This is the floor of a four-rotor drone's body, 400 a year, inside a shell whose inner wall has corners at (0,169), (±31,161), (±61,150), (±128,83), (±112,0), (±128,-83), (±61,-150) and (0,-156) mm from the body's centre, nose toward +y. M3 screws hold four arms on the diagonals at radii 120 and 140, 9 mm either side, posts at (±80,±43), hangers at (±50,±100) and (±64,±100), a live circuit board at (±36,±10), a lamp at (±10,-138) and (±10,-147.5), and a bracket at (84.2,-17) and (85.9,-32.9); M4 screws hold legs at (±86.9,±65), (±111.9,±50.5) and (±111.9,±79.5); 4.9 mm pilots stand at (±46,±124); sockets of 26 x 14 and 16 x 8.5 mm pass at (0,-122) and (0,135), their M3 screws 36 and 25 mm apart. A hard landing puts 13.8 N m into each leg's foot.

Landing sets the thickness. Two legs on one side bend the plate with 27.6 N m, and on the centre line, after all openings, about 150 mm of material is left. At 4 mm that has a section modulus of 150 x 16 / 6 = 400 mm³, so 69 MPa if the plate carries everything alone. At 3 mm it would be about 123 MPa, roughly the strength of the material.

I choose phenolic laminate: it is light, and it does not conduct under a live board. Everything is one flat profile with through holes, so a router cuts it in one setting.

The edge keeps about 1 mm from the shell. Holes are 3.4 mm for M3, 4.5 mm for M4 and 5 mm for the pilots. Five windows down the middle and one on each side save weight; their 10 mm corner radii suit the cutter and avoid sharp notches.

The part in CadQuery (millimetres):

```python
"""Bottom plate."""

import math
import cadquery as cq

ARM_ANGLES = (45, 135, 225, 315)  # front right, front left, rear left, rear right
ARM_Z = 392
BAY = 40  # between the two plates
BOTTOM_T = 4
BELLY = -BAY / 2 - BOTTOM_T
M3_CLEAR = 3.4
M4_CLEAR = 4.5
PLAN = [(0, 175, 25), (33, 166.5, 120), (63.5, 155, 40), (133.5, 85, 16), (117, 0, 200), (133.5, -85, 16), (63.5, -155, 45), (0, -161, 250)]
CANOPY_SCREWS = [(sx * 46, sy * 124) for sy in (1, -1) for sx in (1, -1)]
SPACERS = [(sx * 80, sy * 43) for sy in (1, -1) for sx in (1, -1)]
SPACER_SEAT = 5
PLATE_INSET = 6.5
FLOOR_WINDOWS = [(0, 34), (44, 30), (-44, 30), (91, 26), (-91, 26)]  # lightening, down the middle of the bottom plate: y, length
PDB_HOLES = [(sx * 36, sy * 10) for sy in (1, -1) for sx in (1, -1)]
INLET_Y = -122
INLET = (26, 14)
INLET_SCREWS = 36
SUPPLY_Y, SUPPLY, SUPPLY_SCREWS = 135, (16, 8.5), 25  # AMASS XT60E-F panel socket, for the payload
LAMP_SCREWS = 20
LAMP_SCREW_Y = (-147.5, -138)
BUTTON_AT, BUTTON_TURN = (99, -23.5), 6  # the stop button's panel face, and the way it looks: square to the shells' side
BRACKET_SCREWS = [(-14, 8), (-14, -8)]
HANGER_Y = 100
HANGER_SCREWS = (50, 64)
FOLD_R = 178  # centre to the fold's face
ROOT_ROWS = (-58, -38)
ROOT_SCREW_Y = 9
ROOT_SCREWS = [(x, y) for x in ROOT_ROWS for y in (ROOT_SCREW_Y, -ROOT_SCREW_Y)]
TRACK, STRUT_Y = 500, 65
LEAN = 22.5
FOAM_D = 40
FOOT_SCREWS = [(19, 0), (-6, 14.5), (-6, -14.5)]
LEG_DROP = ARM_Z + BELLY - FOAM_D / 2
SOCKET_X = TRACK / 2 - LEG_DROP * math.tan(math.radians(LEAN))


def plan(inset):
    """The body's outline, set in by inset."""
    ring = PLAN + [(-x, y, r) for x, y, r in PLAN[-2:0:-1]]
    arcs = []  # where each rounded corner starts and ends
    for before, (x, y, r), after in zip(ring[-1:] + ring, ring, ring[1:] + ring):
        a = cq.Vector(x - before[0], y - before[1]).normalized()
        b = cq.Vector(after[0] - x, after[1] - y).normalized()
        inward = cq.Vector(a.y + b.y, -a.x - b.x) / (1 + a.dot(b))
        corner = cq.Vector(x, y) + inward * inset
        radius = max(r + math.copysign(inset, a.cross(b).z), 3)
        setback = radius * math.tan(a.getAngle(b) / 2)
        start, end = corner - a * setback, corner + b * setback
        arcs.append(((start.x, start.y), (end.x, end.y)))
    outline = cq.Workplane("XY").moveTo(*arcs[-1][1])
    for start, end in arcs:
        outline = outline.lineTo(*start).tangentArcPoint(end, relative=False)
    return outline.close()


def turned(angle):
    """A turn about the body's upright axis."""
    return cq.Location((0, 0, 0), (0, 0, 1), angle)


ARMS = [turned(a) for a in ARM_ANGLES]
FOLDS = [arm * cq.Location((FOLD_R, 0, 0)) for arm in ARMS]
BUTTON = cq.Location((*BUTTON_AT, 0), (0, 0, 1), BUTTON_TURN)
LEGS = [turned(turn) * cq.Location((0, y, 0)) for turn in (0, 180) for y in (STRUT_Y, -STRUT_Y)]
HANGERS = [turned(turn) * cq.Location((0, y, 0)) for turn in (0, 180) for y in (HANGER_Y, -HANGER_Y)]


def spots(places, points):
    """Where these points of each place lie in the body's plan."""
    return [(place * cq.Location((x, y, 0))).toTuple()[0][:2] for place in places for x, y in points]


ROOT_HOLES = spots(FOLDS, ROOT_SCREWS)
FOOT_HOLES = spots(LEGS, [(SOCKET_X - u, y) for u, y in FOOT_SCREWS])
HANGER_HOLES = spots(HANGERS, [(x, 0) for x in HANGER_SCREWS])
BRACKET_HOLES = spots([BUTTON], BRACKET_SCREWS)
PANEL_SOCKETS = [(INLET_Y, INLET, INLET_SCREWS), (SUPPLY_Y, SUPPLY, SUPPLY_SCREWS)]
PANEL_HOLES = [(s * screws / 2, y) for y, _, screws in PANEL_SOCKETS for s in (1, -1)]
LAMP_HOLES = [(s * LAMP_SCREWS / 2, y) for y in LAMP_SCREW_Y for s in (1, -1)]


def window(x, y, width, length, r):
    """A cutter for a round-cornered opening through the plate."""
    return cq.Workplane("XY").center(x, y).rect(width, length).extrude(BOTTOM_T).edges("|Z").fillet(r)


plate = (
    plan(PLATE_INSET)
    .extrude(BOTTOM_T)
    .pushPoints(ROOT_HOLES + SPACERS + HANGER_HOLES + PDB_HOLES + BRACKET_HOLES + PANEL_HOLES + LAMP_HOLES)
    .circle(M3_CLEAR / 2)
    .cutBlind(BOTTOM_T)
    .pushPoints(CANOPY_SCREWS)
    .circle(SPACER_SEAT / 2)
    .cutBlind(BOTTOM_T)
    .pushPoints(FOOT_HOLES)
    .circle(M4_CLEAR / 2)
    .cutBlind(BOTTOM_T)
)
for y, size, _ in PANEL_SOCKETS:
    plate = plate.cut(window(0, y, size[0] + 1, size[1] + 1, 2))
for y, length in FLOOR_WINDOWS:
    plate = plate.cut(window(0, y, 54, length, 10))
for x in (-59, 59):
    plate = plate.cut(window(x, 0, 24, 54, 10))

result = plate
```
